Design the rod that links an air piston to the cross pin of a two-jaw gripper. All heights are from its lower end, at mid-stroke; it travels 3 mm up and down.

- Piston: an 8 mm socket, 1.2 mm deep, and an M3 countersunk screw from below.
- Guide: an 8 mm H7 hole in hard steel, from 4.2 to 14.7 mm. A rubber seal inside it, from 5.4 to 7.6 mm, needs a round surface at all times.
- Above the guide the rod stands between two sliding jaws 3.99 mm apart. Needle rollers leave 4.5 mm to each side of the axis, and a roof lies at 26.9 mm.
- The 4.015 mm cross pin is pressed into the rod at 20.3 mm, square to the jaws' faces.
- Load: 251 N upwards, 211 N downwards. The pin also twists the rod with 0.8 N·m, which must be taken on the jaws' faces.
- The air is dried, but a dryer fault must not let the sliding surface rust; 2,000 a year.

The rod slides on a seal, in a steel guide and between hard jaws, so it must be hard as well as resistant to rust. Stainless 420 gives both. It is turned, its flats are milled, and after hardening stem, flats and eye are ground.

The stem is 7.96 mm, with 0.04 mm of play in the guide. Two flats leave 3.95 mm between the jaws and take the pin's twist. They start 11.7 mm up: with 3 mm of travel the seal reaches 10.6 mm, so it always meets a round surface. Beyond a width of 6 mm the flats fall away at 10°, so that no edge scrapes the needles' track.

The head widens to 8.4 mm, which leaves 2.2 mm beside the 4 mm eye. When the rod pulls down, the load puts about 211 / 16 = 13 MPa of tension there. The pressed pin does far more. It is 0.015 mm larger than the eye, and the thinnest wall, 1.3 mm above the eye, makes a ring of 6.6 mm: 200,000 × 0.015 / (2 × 4) × (1 + (4 / 6.6)²) = 510 MPa. Hardened 420 yields at about 1,300 MPa, so the eye holds. The total length of 23.6 mm clears the roof by 0.3 mm at the top of the stroke.

The part in CadQuery (millimetres):

```python
"""Piston rod."""

import math
import cadquery as cq

EDGE = 0.2  # broken edges
MOUTH = 0.3  # chamfer at the mouth of a hole
DRILL_POINT = 118
CORE = {2.5: 2.05, 3: 2.5, 4: 3.3, 5: 4.2}  # tap drills
LEAD_ANGLE = 30
PISTON_M = 3
ROD_D, ROD_L, ROD_LEAD = 7.96, 23.6, 0.5
ROD_THREAD, ROD_DRILL = 6.8, 7.8
HEAD_D, HEAD_H, HEAD_T, FLAT_L = 8.4, 5.6, 3.95, 11.9  # the ground flats run between the jaws and take the cross pin's twist
FLAT_W, FLAT_EASE = 6, 10  # beyond this width they fall away at that angle, so that no edge meets the needles' track
EYE_D, EYE_DOWN = 4, 3.3
LEAD_SLOPE = math.tan(math.radians(LEAD_ANGLE))
EYE_Z = ROD_L - EYE_DOWN


def point_length(d):
    return d / 2 / math.tan(math.radians(DRILL_POINT / 2))


def turned(profile):
    """A solid of revolution about Z, from (radius, height) corners."""
    return cq.Workplane("XZ").polyline(profile).close().revolve(360, (0, 0, 0), (0, 1, 0))


def tapped(m, thread, drill):
    """A blind thread with its core hole and chamfered mouth, going down from z = 0."""
    r, core = m / 2, CORE[m] / 2
    tip = drill + point_length(CORE[m])
    return turned([(0, 0), (r + MOUTH, 0), (r, -MOUTH), (r, -thread), (core, -thread), (core, -drill), (0, -tip)])


def through(d, length, mouth=EDGE):
    """A through hole with both mouths chamfered, going down from z = 0."""
    r = d / 2
    return turned([(0, 0), (r + mouth, 0), (r, -mouth), (r, mouth - length), (r + mouth, -length), (0, -length)])


def flats_outline():
    """Anticlockwise round the two flats and their eased edges."""
    slope, end = math.tan(math.radians(FLAT_EASE)), HEAD_D / 2 + EDGE
    x, y, edge = FLAT_W / 2, HEAD_T / 2, HEAD_T / 2 - (end - FLAT_W / 2) * slope
    half = [(end, edge), (x, y), (-x, y), (-end, edge)]
    return half + [(-u, -v) for u, v in half]


r, neck, lead = ROD_D / 2, ROD_L - HEAD_H, ROD_LEAD * LEAD_SLOPE
thread = tapped(PISTON_M, ROD_THREAD, ROD_DRILL).rotate((0, 0, 0), (1, 0, 0), 180)
eye = through(EYE_D, HEAD_T).rotate((0, 0, 0), (1, 0, 0), -90).translate((0, HEAD_T / 2, EYE_Z))
rod = turned([(0, 0), (r - lead, 0), (r, ROD_LEAD), (r, neck), (HEAD_D / 2, neck), (HEAD_D / 2, ROD_L - EDGE),
              (HEAD_D / 2 - EDGE, ROD_L), (0, ROD_L)])
# Two flats let the head stand between the jaws
flats = (
    cq.Workplane("XY", origin=(0, 0, ROD_L))
    .circle(HEAD_D)
    .polyline(flats_outline()).close()
    .extrude(-FLAT_L)
)

result = rod.cut(flats).cut(eye).cut(thread)
```
